Parents open this door under a toy truck to reach its 180 g battery pack. Datum: floor under the rear axle; x forward, z up, mm.
- It closes a bay of x 71–176, y ±30.5, in a flat underside at z 26. The underside measures x 68.5–178.5, y ±33, and continues forward 44 wide.
- The pack is 102 × 58 × 16; the bay is 17 deep.
- Rear hold: a sill with its top at z 23.9, ending at x 66.5, and a 48.8 wide opening from there to the bay. The walls beside the opening hang down to z 22 and reach forward to x 70.
- Front hold: a threaded M2.5 insert at (184, 0), with a recess for a washer that keeps the screw on the door.
- Switch screws start at x 193. Battery leads leave on the right at x 74–86.
- A dropped carton throws the pack at the door with about 180 N.
- It must open only with a tool. 100,000 are needed yearly.

One screw and a hooked end make the quickest door that still needs a tool. The rear tongue lies 4 mm over the sill, so the door drops free after sliding forward about 4.5 mm. That slide sets the other ends: the tab stops at x 188, clear of the switch screws, and the inner ribs stop 5 mm short of the bay's ends.

The 180 N matters most. If the pack pressed on the middle of a 2 mm plate, the plate would bow and pull its tongue out. Two ribs, 0.8 mm high, run almost the full length under the pack. They would bear it close to both holds only if it were stiff, but it is eight AA cells in a shrink sleeve, two cells long. Spread along 95 mm of rib between holds 117.5 mm apart, 180 N bends the door with 180 × (117.5/4 − 95/8) = 3150 N mm. Without ribs outside that would be about 65 MPa, and ABS yields near 40. So the door has four ribs outside, 1.5 mm thick and 8 mm high, from x 72 to 176 at y ±15 and ±30. With them its section has a second moment of about 1050 mm⁴, and the ribs' edges lie 7.8 mm from the neutral axis: 3150 × 7.8/1050 is about 23 MPa. Past their ends the plate is bare, but the holds are near: at the screw tab's root, 90 N × 6 mm on a section 40 × 2 mm makes about 20 MPa. The ribs leave 16 mm to the floor. The inner ribs also take up most of the 1 mm of spare depth. The screw tab is 40 mm wide at its root.

Two more ribs guide the door along the bay's sides and start at x 88, past the leads. It is an ABS injection moulding without slides, with five thumb grooves outside.

The part in CadQuery (millimetres):

```python
"""Battery door."""

import cadquery as cq

WALL = 2
DRAFT = 1
CLEARANCE = 2.9
TUB_X = (68.5, 178.5)
TUB_W = 33
TUB_Z = 26
BAY_X = (71, 176)
BAY_W = 30.5
SILL_X = 66.5
DOOR_SCREW, DOOR_TONGUE, DOOR_RIB = (184, 0), 4, 0.8
DOOR_TAB_W, DOOR_RIB_INSET = 20, 5  # half the root of the door's screw tab; from the bay's ends to the ribs under the pack
LEAD_NOTCH_X = 80


def ribs(x0, x1, ys, width, z, height):
    """Ribs along x, centred on each y, narrowing away from z."""
    return (
        cq.Workplane("XY", origin=((x0 + x1) / 2, 0, z))
        .pushPoints([(0, y) for y in ys])
        .rect(x1 - x0, width)
        .extrude(height, taper=DRAFT)
    )


rear, front, (screw, _) = TUB_X[0] + 1.8, TUB_X[1] - 0.5, DOOR_SCREW
tongue = SILL_X - DOOR_TONGUE
tip = screw + 4

# the plate over the bay
plate = cq.Sketch().rect(front - rear, 2 * (TUB_W - 0.4)).vertices().fillet(2)
door = (
    cq.Workplane("XY", origin=((rear + front) / 2, 0, TUB_Z))
    .placeSketch(plate)
    .extrude(-WALL, taper=DRAFT)
)

# tongue and screw tab, their flanks running on 5 mm into the plate
half = [
    (tongue, 18),
    (rear + 5, 20 + 5 * (20 - 18) / (rear - tongue)),
    (front - 5, DOOR_TAB_W + 5 * (DOOR_TAB_W - 4) / (tip - front)),
    (tip, 4),
]
outline = half + [(x, -y) for x, y in half[::-1]]
ends = (
    cq.Sketch()
    .polygon(outline + outline[:1])
    .vertices("<X")
    .fillet(2)
    .reset()
    .vertices(">X")
    .fillet(3)
    .reset()
)
door = door.union(
    cq.Workplane("XY", origin=(0, 0, TUB_Z)).placeSketch(ends).extrude(-WALL, taper=DRAFT)
)

# inner corners at the root of the screw tab
door = (
    door.edges(
        cq.selectors.BoxSelector(
            (front - 0.5, DOOR_TAB_W - 0.5, TUB_Z - WALL + 0.5),
            (front + 0.5, DOOR_TAB_W + 0.5, TUB_Z - 0.5),
        )
        + cq.selectors.BoxSelector(
            (front - 0.5, -DOOR_TAB_W - 0.5, TUB_Z - WALL + 0.5),
            (front + 0.5, -DOOR_TAB_W + 0.5, TUB_Z - 0.5),
        )
    )
    .fillet(2)
)

# ribs under the pack
door = door.union(
    ribs(BAY_X[0] + DOOR_RIB_INSET, BAY_X[1] - DOOR_RIB_INSET, (-15, 15), 1.2, TUB_Z, DOOR_RIB)
)
# guides in the bay
door = door.union(
    ribs(LEAD_NOTCH_X + 8, BAY_X[1] - 8, (0.9 - BAY_W, BAY_W - 0.9), 1.2, TUB_Z, DOOR_RIB)
)
# deep ribs outside, which keep the plate from bowing under the pack in a drop
door = door.union(
    ribs(BAY_X[0] + 1, BAY_X[1], (-30, -15, 15, 30), 1.5, TUB_Z - WALL, -8)
)

# thumb grooves
door = door.cut(
    cq.Workplane("XY", origin=(156.75, 0, TUB_Z - WALL))
    .rarray(3, 1, 5, 1)
    .rect(1.5, 20)
    .extrude(0.5, taper=20)
)

# screw hole
door = door.cut(
    cq.Workplane("XY", origin=(*DOOR_SCREW, TUB_Z)).circle(CLEARANCE / 2).extrude(-WALL)
)

result = door
```
